- A socket that holds a signal-lamp mast upright; the mast is dropped in and lifted out by hand.
- The mast is a 19.8 mm tube, 500 mm tall, 1 kg with its lamp. It may be pushed with 20 N at the top, and may sway 2 mm there from play.
- It stands on a flat arm 60 mm wide and 8 mm thick, with four M3 threads through it on a 45 mm circle round the mast's axis. The arm closes the socket from below.
- Screws go in from above with an ordinary hex key.
- Free room above and around. Classroom use, 100 a year.

Everything here is round about one axis, so the post is turned from a 6061 slug, drilled in a jig and anodised.

The bore is 20 mm, an easy drop-in fit for the tube. Play and depth together set the sway: 0.2 mm over a 58 mm bore becomes 0.2 x 500 / 58 = 1.7 mm at the lamp, inside the 2 mm allowed. A 45 mm socket would give 2.2 mm. The bore runs right through, and the tube rests on the arm.

Outside, the barrel is 35 mm, which leaves a 7.5 mm wall and 2 mm between it and the screw heads. The flange is 54 mm across, so the heads sit wholly on it, and 14 mm thick. A full push gives 10 N m, which the two far screws hold at about 10,000 / 43 / 2 = 116 N each. A 3 mm chamfer takes the sharp corner off the top.

The part in CadQuery (millimetres):

```python
"""Post."""

import math
import cadquery as cq

CLEARANCE = {3: 3.4, 4: 4.5, 5: 5.5, 6: 6.6, 8: 9.0, 12: 14.0}

POST_D = 35
POST_H = 58
POST_BORE = 20
POST_CHAMFER = 3
POST_FLANGE_D, POST_FLANGE_T, POST_PCD = 54, 14, 45
POST_SCREW = 3


def square(circle):
    """Spacing of four holes at 45 degrees on a pitch circle."""
    return circle * math.cos(math.radians(45))


result = (
    cq.Workplane("XY")
    .circle(POST_FLANGE_D / 2)
    .extrude(POST_FLANGE_T)
    .union(cq.Workplane("XY").circle(POST_D / 2).extrude(POST_H))
    .faces(">Z")
    .edges()
    .chamfer(POST_CHAMFER)
    .cut(cq.Workplane("XY").circle(POST_BORE / 2).extrude(POST_H))
    .cut(
        cq.Workplane("XY")
        .rarray(square(POST_PCD), square(POST_PCD), 2, 2)
        .circle(CLEARANCE[POST_SCREW] / 2)
        .extrude(POST_FLANGE_T)
    )
)
```
